- Pricked ear of a plush terrier, sewn to the head.
- Its place on the head is a trimmed, nearly flat patch about 18 mm across, fading into long fur over a further 8 mm all round.
- Datum: the middle of that patch; the ear stands along the patch's normal, which points up and outward at about 46° above level.
- The toy's height limit allows about 60 mm along that normal, and its width limit about 40 mm.
- It has to stand up by itself out of the box, after weeks folded against packaging, and feel soft.
- A child will lift the toy by it: 90 N.
- The head's fur is some 5 mm long; the ear should stand out from it.
- 200,000 a year, one pattern for left and right.

An ear that must stand without wire or board needs its stiffness from shape. This one is a hollow form of plush: about 25 mm wide and 12 mm thick at the root, tapering to a rounded tip 28 mm up. The curved front and back brace each other, and the short height gives little to flop. That alone would serve a new ear only: the cloth is 0.45 mm thick, and an empty ear would keep its fold after weeks in the box. So it is filled with hollow polyester fibre, about 0.15 g for its 4 ml, which pushes the fold out again; how well it then rises is to be tested. The fibre goes in before the hem at the root is turned in.

The pile is only 0.5 mm, so the outline stays crisp against the long fur of the head.

The root is flat, so it sews down all round. At its two ends the rim reaches past the 18 mm trimmed patch into the fading fur, which hides the seam there. If the cloth ended at the seam line, the stitches would tear out of its edge, so the root has a hem: 5 mm more cloth all round, turned in flat under the ear. It leaves a gap of about 2 mm along the middle, and is snipped at the two ends, short of the stitches, so that it doesn't bunch. A curved needle sews it on from the back of the head's skin, 1 mm in from the fold, with 4 mm of cloth beyond the stitches. Round that line of roughly 55 mm, a 90 N pull is 1.6 N per mm of seam, to be tested.

Front and back are alike and so are both edges, so one pattern serves left and right.

The part in CadQuery (millimetres):

```python
"""Ear."""

import math
import cadquery as cq

CLOTH = 0.45
HEM = 5  # cloth turned in under the root, to hold the stitches
FURROW, RIDGE = 65, 110  # the sharpest folds that the backing takes
EAR_PADS = [(0, 0, 0, 5, 12, 16), (0, 0, 14, 4.5, 8, 14)]
ZERO = (0, 0, 0)
ALONG_Y = (0, 1, 0)


class Luck:
    """Repeatable random numbers from a seed, by the Mersenne Twister (MT19937)."""

    def __init__(self, seed):
        s = [19650218]
        for i in range(1, 624):
            s.append((1812433253 * (s[-1] ^ s[-1] >> 30) + i) & 0xFFFFFFFF)
        for i in (*range(1, 624), 1):
            s[i] = ((s[i] ^ (s[i - 1] ^ s[i - 1] >> 30) * 1664525) + seed) & 0xFFFFFFFF
            if i == 623:
                s[0] = s[623]
        for i in (*range(2, 624), 1):
            s[i] = ((s[i] ^ (s[i - 1] ^ s[i - 1] >> 30) * 1566083941) - i) & 0xFFFFFFFF
            if i == 623:
                s[0] = s[623]
        s[0] = 0x80000000
        self.state, self.place = s, 0

    def bits(self, count):
        s, k = self.state, self.place
        y = (s[k] & 0x80000000) | (s[(k + 1) % 624] & 0x7FFFFFFF)
        s[k] = y = s[(k + 397) % 624] ^ (y >> 1) ^ (0x9908B0DF if y & 1 else 0)
        self.place = (k + 1) % 624
        y ^= y >> 11
        y ^= (y << 7) & 0x9D2C5680
        y ^= (y << 15) & 0xEFC60000
        y ^= y >> 18
        return y >> (32 - count)

    def random(self):
        high, low = self.bits(27), self.bits(26)
        return (high * 2**26 + low) / 2**53

    def uniform(self, a, b):
        return a + (b - a) * self.random()

    def choice(self, items):
        count = len(items)
        while (k := self.bits(count.bit_length())) >= count:
            pass
        return items[k]


def plus(p, q, k=1.0):
    return p[0] + q[0] * k, p[1] + q[1] * k, p[2] + q[2] * k


def added(points):
    p = ZERO
    for q in points:
        p = plus(p, q)
    return p


def dot(p, q):
    return p[0] * q[0] + p[1] * q[1] + p[2] * q[2]


def mix(p, q, k):
    return plus(p, plus(q, p, -1), k)


def unit(p):
    return plus(ZERO, p, 1 / math.hypot(*p, 1e-12))


def normal(a, b, c):
    p, q = plus(b, a, -1), plus(c, a, -1)
    return unit((p[1] * q[2] - p[2] * q[1], p[2] * q[0] - p[0] * q[2], p[0] * q[1] - p[1] * q[0]))


def running(steps):
    """The running total of the steps, from 0."""
    run = [0]
    for step in steps:
        run.append(run[-1] + step)
    return run


def passed(run, s):
    """How many entries of a running total lie at or before s."""
    return sum(r <= s for r in run)


def outside(pads, p, blend=2.5):
    """How far a point lies outside the blended pads."""
    total = 0
    for x, y, z, a, b, c in pads:
        for centre in {x, -x}:
            u, v, w = (p[0] - centre) / a, (p[1] - y) / b, (p[2] - z) / c
            reach = math.hypot(u, v, w)
            total += math.exp((1 - reach) * reach / math.hypot(u / a, v / b, w / c, 1e-9) / blend)
    return -blend * math.log(total)


def along(points, shares):
    """The points at these shares of a polyline's length."""
    run = running(map(math.dist, points, points[1:]))
    spots = [(min(passed(run, share * run[-1]), len(run) - 1), share * run[-1]) for share in shares]
    return [mix(points[i - 1], points[i], (s - run[i - 1]) / (run[i] - run[i - 1] + 1e-12)) for i, s in spots]


def strand(pads, start, end, side, angle):
    """One line of a form, the way its pile runs: round the axis from start to end, from a tip or rim to a tip or rim."""
    length, out = math.dist(start, end), plus((math.sin(angle), 0, 0), side, math.cos(angle))
    spot = lambda r, h: plus(mix(start, end, h / length), out, r)
    r, h = 1.0, 0.0
    tip = outside(pads, spot(r, h)) > 0
    while abs(d := outside(pads, spot(r, h))) > 0.01:
        r, h = (r, h + 0.7 * d) if tip else (r - 0.7 * d, h)
    line = [(r, h, 0)]
    while h < length and r >= 1:
        d = outside(pads, spot(r, h))
        gr, gh = (outside(pads, spot(r + 0.01, h)) - d) * 100, (outside(pads, spot(r, h + 0.01)) - d) * 100
        g = math.hypot(gr, gh)
        r, h = r - (1.5 * gh + d * gr / g) / g, h + (1.5 * gr - d * gh / g) / g
        line.append((r, h, 0))
    a, b = line[-2:]
    line[-1] = mix(a, b, (length - a[1]) / (h - a[1]) if h >= length else (1 - a[0]) / (r - a[0]))
    return [spot(r, h) for r, h, _ in line]


def strands(pads, start, end, side=ALONG_Y):
    return [strand(pads, start, end, side, math.pi * k / 60) for k in range(61)]


def rings(lines, rows, width, luck):
    """Rings of (strand number, point) from seam to seam; every other ring is staggered, and the points stray a little."""
    out, last = [], len(lines) - 1
    for i in range(rows + 1):
        levels = list(zip(*(along(line, [min(max(i + stray, 0), rows) / rows for stray in (0, -0.2, 0.2)]) for line in lines)))
        flow = [unit(plus(b, a, -1)) for a, b in zip(*levels[1:])]
        run = running(math.dist(a, plus(b, f, dot(plus(a, b, -1), f))) for a, b, f in zip(levels[0], levels[0][1:], flow))
        count, ring = round(run[-1] / width), [(0, (0, *levels[0][0][1:]))]
        for k in range(1, count + i % 2):
            s = (k + luck.uniform(-0.2, 0.2) - i % 2 / 2) / count * run[-1] if count > 1 else 0
            j, level = passed(run, s), luck.choice(levels if 0 < i < rows else levels[:1])
            share = (s - run[j - 1]) / (run[j] - run[j - 1])
            ring.append((j - 1 + share, mix(level[j - 1], level[j], share)))
        out.append([*ring, (last, (0, *levels[0][-1][1:]))] if count > 1 else ring[:1])
    return out


def stitched(hoops):
    """The facets between rings: those that point down from a ring, and those that point up, by their base."""
    places, lower, upper, first = [k for ring in hoops for k, _ in ring], [], {}, 0
    for a, b in zip(hoops, hoops[1:]):
        i, j, last_i, last_j = first, first + len(a), first + len(a) - 1, first + len(a) + len(b) - 1
        while i < last_i or j < last_j:
            if j == last_j or i < last_i and places[i] + places[i + 1] < places[j] + places[j + 1]:
                lower.append((i, i + 1, j))
                i += 1
            else:
                upper[j, j + 1] = i
                j += 1
        first += len(a)
    return lower, upper


def pelt(hoops, height, tuft, luck, bare=(0, -1), seats=(), trims=()):
    """The left half of a plush skin, as points and facets. A pointed lock rises from each diamond between the rings, and here and there a tuft."""
    (lower, upper), base, pile, fast = stitched(hoops), [], [], set()
    for ring in hoops:
        for _, p in ring:
            long, seam = float(all(ring is not hoops[k] for k in bare)), p[0] == 0
            fast |= set() if long else {len(base)}
            for pull in (*seats, *trims):
                far, on = pull(p)
                if (far := max(far, 0)) < 1:
                    p, long = mix(on, p, far * far * (3 - 2 * far)), long * far
            base.append((0, *p[1:]) if seam else p)
            pile.append(long)
    for pull in seats:
        for k in {k for f in lower + [(*pair, root) for pair, root in upper.items()] for k in f if any(pull(mix(base[f[i - 1]], base[f[i]], t / 5))[0] < 0 for i in range(3) for t in range(5))} - fast:
            base[k], pile[k] = pull(base[k])[1] if base[k][0] else (0, *pull(base[k])[1][1:]), 0
            fast.add(k)
    inner, facets, flat = list(base), [], {}
    for left, right, low in lower:
        up = normal(base[left], base[right], base[low])
        inner[low] = plus(base[low], (up[0] * (base[low][0] != 0), *up[1:]), tuft * pile[low] * luck.random() ** 3)
    for left, right, low in lower:
        long = min(pile[left], pile[right], pile[low] + 0.6)
        if long < 0.15:
            facets.append((left, right, low))
            continue
        tip, up, root = len(inner), normal(inner[left], inner[right], inner[low]), upper.pop((left, right), None)
        flat[tip] = left, right, low
        inner.append(plus(mix(mix(inner[left], inner[right], 0.5), inner[low], luck.uniform(0.4, 0.8)), up, height * luck.uniform(0.3, 1.2) * long))
        facets += [(right, low, tip), (low, left, tip), *([(left, right, tip)] if root is None else [(left, root, tip), (root, right, tip)])]
    facets += [(right, left, root) for (left, right), root in upper.items()]
    brush(inner, facets, base, flat, fast)
    return inner, facets


def brush(points, facets, base, flat, fast):
    """Lays the locks down, then the tufts, and at last eases the backing, until the cloth can follow every ridge and furrow."""
    owner = {(f[k - 1], f[k]): f for f in facets for k in range(3)}
    every = [(f, owner.get((b, a), f), a, b) for (a, b), f in owner.items() if (a < b if (b, a) in owner else points[a][0] == points[b][0] == 0)]
    folds, floor, around = every, min(p[2] for p in base), {}
    for a, b in owner:
        around.setdefault(a, []).append(b)
    for stroke in range(160):
        sharp = set()
        for f, g, a, b in folds:
            twin = lambda p: (-p[0], *p[1:]) if f is g else p
            up, other = normal(*(points[k] for k in f)), twin(normal(*(points[k] for k in g)))
            hollow = dot(up, plus(twin(points[sum(g) - a - b]), points[a], -1)) > 0
            if dot(up, other) < math.cos(math.radians(FURROW if hollow else RIDGE)):
                sharp |= {k for k in f + g if k in flat or stroke > 20} - fast
        sharp |= {k for k in flat if points[k][0] < 0.6 or points[k][2] < floor + 0.6}
        for k in sorted(sharp):
            rest = mix(mix(points[flat[k][0]], points[flat[k][1]], 0.5), points[flat[k][2]], 0.1) if k in flat else base[k]
            if stroke > 60:
                middle = plus(ZERO, added(points[i] for i in around[k]), 1 / len(around[k]))
                rest = (middle[0] * (points[k][0] != 0), *middle[1:])
            points[k] = mix(points[k], rest, 0.07)
        folds = [fold for fold in every if not sharp.isdisjoint(fold[0] + fold[1])] if stroke != 20 else every


def backed(inner, facets):
    """The skin with the points on the outside of its cloth."""
    sides = {(f[k - 1], f[k]) for f in facets for k in range(3)}
    rim = {k for a, b in sides if (b, a) not in sides and inner[a][0] + inner[b][0] > 0 for k in (a, b)}
    near, outer = [[] for _ in inner], []
    for facet in facets:
        for k in facet:
            near[k].append(normal(*(inner[i] for i in facet)))
    for k, faces in enumerate(near):
        free = lambda v: (v[0] * (inner[k][0] != 0), v[1], v[2] * (k not in rim))
        lift = plus(ZERO, unit(free(added(faces))), 0.95 * CLOTH)
        for n in faces * 10:
            lift = plus(lift, free(n), (min(max(dot(lift, n), 0.75 * CLOTH), CLOTH) - dot(lift, n)) / 2)
            lift = plus(ZERO, lift, min(1, 1.1 * CLOTH / math.hypot(*lift)))
        outer.append(plus(inner[k], lift))
    return inner, outer, facets


def both_sides(skin):
    """A half skin and its mirror image, as one."""
    inner, outer, facets = skin
    twin = [k if p[0] == 0 else k + len(inner) for k, p in enumerate(inner)]
    return *([*points, *((-x, y, z) for x, y, z in points)] for points in (inner, outer)), [*facets, *((twin[c], twin[b], twin[a]) for a, b, c in facets)]


def faceted(points, facets):
    faces = [cq.Face.makeFromWires(cq.Wire.makePolygon([cq.Vector(*points[k]) for k in facet], close=True)) for facet in facets]
    return cq.Solid.makeSolid(cq.Shell.makeShell(faces))


def plush(skin):
    """The cloth between the inside and the outside of a skin."""
    inner, outer, facets = skin
    n, sides = len(inner), {(f[k - 1], f[k]) for f in facets for k in range(3)}
    rim = [half for a, b in sorted(sides) if (b, a) not in sides for half in ((b, a, a + n), (b, a + n, b + n))]
    return faceted(outer + inner, [*facets, *((c + n, b + n, a + n) for a, b, c in facets), *rim])


def ear_pelt():
    luck = Luck(5)
    return both_sides(backed(*pelt(rings(strands(EAR_PADS, (0, 0, 34), ZERO), 6, 3.5, luck), 0.5, 0, luck)))


# Filled with 0.15 g of hollow polyester fibre before the hem is turned in
skin = ear_pelt()
# The fold round the root, along the middle of the cloth
fold = sorted({mix(p, q, 0.5)[:2] for p, q in zip(*skin[:2]) if abs(p[2]) < 1e-6}, key=lambda p: math.atan2(p[1], p[0]))

hem = (
    cq.Workplane("XY")
    .ellipse(*(max(reach) - HEM for reach in zip(*fold)))
    .polyline(fold)
    .close()
    .extrude(CLOTH)
)
sleeve = cq.Workplane(obj=plush(skin)).union(hem)

result = sleeve
```
